A flight controller board, 36 x 27 mm and under 10 g with its sockets, carries a gyro that must not feel the shake of four rotors turning at 5,200 to 9,500 rpm. This part fixes it to a flat laminate tray, on a wing 27 mm wide whose straight part is 25 mm long. A hard landing loads it with about 1 N, the air inside the hull may reach 50 °C, and 2,000 are needed a year.

Rotor shake arrives at 87 to 158 Hz, once a turn. The board floats on soft foam with adhesive on both faces, which does the fastening without screws that would pass the faster buzz of motors and blades straight to the gyro.

The pad is 26 x 20 mm. That nearly fills the width of the wing, with 0.5 mm to spare on each side, and gives 520 mm² of adhesive; 1 N over that area is only 0.002 MPa. At 4 mm thick it has room to give, and lifts the board's soldered underside clear of the tray. But it does not keep the shake from the gyro. Soft foam has a modulus of about 0.05 MPa, which makes the pad a spring of 0.05 x 520 / 4 = 6.5 N/mm; a 10 g board on it resonates at about 130 Hz, in the midst of the shake, and a lighter one higher still. To take anything out at 87 Hz the board would have to resonate below 62 Hz, which allows 1.5 N/mm, so the pad is over four times too stiff. It adds to the shake at every speed of the rotors, and takes something out only above about 180 Hz, 1.4 times its resonance. A pad cut down to 1.5 N/mm would have 120 mm², under a quarter of the adhesive that holds the board when its plugs are pulled out. So the pad keeps its size, and the flight controller's designer is asked for a second-order low-pass filter on the gyro's signal, set to 40 Hz. At 87 Hz the pad makes the shake of a 10 g board about 1.9 times as large and the filter passes 0.21 of that, which leaves 0.4. At 130 Hz the filter passes 0.09, but how far the pad raises the shake there depends on the foam's damping. How much shake is left after that has to be measured in flight.

It is die-cut from sheet, with 2 mm corners that are less likely to peel than square ones.

The model, in build123d:

```python
"""Damping pad."""

from build123d import *

PAD_CORNER = 2
DAMPER = (26, 20)  # for its adhesive; the rotors' shake is filtered out of the gyro's signal
DAMPER_T = 4
size = DAMPER
thick = DAMPER_T
corner = PAD_CORNER

with BuildPart() as sheet:
    with BuildSketch():
        RectangleRounded(*size, corner)
    extrude(amount=thick)

result = sheet.part
```
